Each 34 kg battery in a vehicle's slide-out tray must be held down. Heights are from the top of the tray's side flanges; widths are from the battery's centre line.

- Battery: 175 mm wide, top at 186.5 mm. Its terminals are 175 mm from mid-length, so the middle is free.
- A foam pad, 40 mm wide and 6 mm thick, lies on top and should be squeezed to 4 mm.
- Tray sides are 90.5 mm from the centre inside. The flanges reach out to 119 mm and have M5 nuts at 106 mm.
- Beams pass overhead at 211.5 mm, and the tray slides out beneath them.
- Hold against an upward jolt of 1 g, 334 N.
- Air may carry traces of battery acid.
- Make 60 a year; a vehicle has two.

A hoop over the middle of the battery clears the terminals and needs only two screws. I bend it from 40 × 2 mm steel strip, S355MC, and zinc plate it. Acid eats zinc, so an epoxy powder coat goes over the plating.

Four right-angle bends give two feet, two legs and a top. The inside is 181 mm wide, in line with the tray's sides, and 190.5 mm high. That leaves 4 mm over the battery, so the pad is squeezed by a third. The top reaches 192.5 mm, 19 mm under the beams.

The feet end at 116 mm, inside the flange, with 5.5 mm holes at 106 mm. Half of 334 N, 14.5 mm from the leg's middle to the screw, bends them with 2.4 N·m, about 105 MPa across the hole. There the steel stays elastic.

The weakest place is the middle of the top. With 334 N spread over the pad's 150 mm and the legs 183 mm apart, a top that rested freely on them would bend with 9.0 N·m. The stiff corners take 3.5 N·m of this, which leaves 5.5 N·m, about 207 MPa. DC01 folds well but may yield from 140 MPa, so a jolt could leave the top bowed and the battery loose. I therefore use S355MC, which yields at 355 MPa and still folds to these bends.

CAD program (FreeCAD, mm):

```python
"""Battery strap, of S355MC; zinc plated, then epoxy powder coated."""

import math

import FreeCAD as App
import Part
from FreeCAD import Vector

UP = Vector(0, 0, 1)
SIDES = (-1, 1)
CLEAR = {3: 3.4, 4: 4.5, 5: 5.5, 6: 6.6, 8: 9, 10: 11, 12: 13}  # clearance holes
GROUND_GAP = 50
TUBE = 50
RAIL_TOP = GROUND_GAP + TUBE
BATTERY = (410, 175, 212)
TRAY_T = 2.5
TRAY_H = 28
TRAY_PLAY = 3
SLIDE_TAPE = (38, 0.5)
TRAY_Z = RAIL_TOP + SLIDE_TAPE[1]
BATTERY_Z = TRAY_Z + TRAY_T
BATTERY_TOP = BATTERY_Z + BATTERY[2]
STRAP_W, STRAP_T, STRAP_SCREW_Y, STRAP_PAD = 40, 2, 106, (150, 4)  # 6 mm of foam, squeezed by a third


def span(size, middle=0):
    return middle - size / 2, middle + size / 2


def rounded(corners):
    """Closed wire through (point, radius) corners; those with a radius are square."""
    edges, joints = [], []
    for k, (p, radius) in enumerate(corners):
        back = (corners[k - 1][0] - p).normalize() * radius
        ahead = (corners[(k + 1) % len(corners)][0] - p).normalize() * radius
        joints.append((p + back, p + (back + ahead) * (1 - math.sqrt(0.5)), p + ahead))
    for k, (start, middle, end) in enumerate(joints):
        if corners[k][1] > 0:
            edges.append(Part.Arc(start, middle, end).toShape())
        edges.append(Part.LineSegment(end, joints[(k + 1) % len(joints)][0]).toShape())
    return Part.Wire(edges)


def folded(line, t, limits):
    """Sheet whose one face follows the line in YZ, with the metal on its left; square bends, inside radius t; between limits along X."""
    points = [Vector(limits[0], *p) for p in line]
    lefts = [Vector(0, a.z - b.z, b.y - a.y).normalize() * t for a, b in zip(points, points[1:])]
    shifts = [lefts[0], *(a + b for a, b in zip(lefts, lefts[1:])), lefts[-1]]
    others = [p + shift for p, shift in zip(points, shifts)]
    near, far = [(points[0], 0)], [(others[0], 0)]
    for k in range(1, len(points) - 1):
        turns_left = lefts[k - 1].cross(lefts[k]).x > 0
        near.append((points[k], 2 * t if turns_left else t))
        far.append((others[k], t if turns_left else 2 * t))
    near.append((points[-1], 0))
    far.append((others[-1], 0))
    section = Part.Face(rounded(near + far[::-1]))
    return section.extrude(Vector(limits[1] - limits[0], 0, 0))


STRAP = (BATTERY[1] / 2 + TRAY_PLAY, BATTERY_TOP + STRAP_PAD[1] - TRAY_Z - TRAY_H, STRAP_SCREW_Y + 10)  # half its inside width, its inside height, half its length

y, top, end = STRAP
strap = folded([(-end, 0), (-y, 0), (-y, top), (y, top), (y, 0), (end, 0)], STRAP_T, span(STRAP_W))
for s in SIDES:
    strap = strap.cut(Part.makeCylinder(CLEAR[5] / 2, STRAP_T, Vector(0, s * STRAP_SCREW_Y, 0), UP))

result = strap
Part.show(result)
```
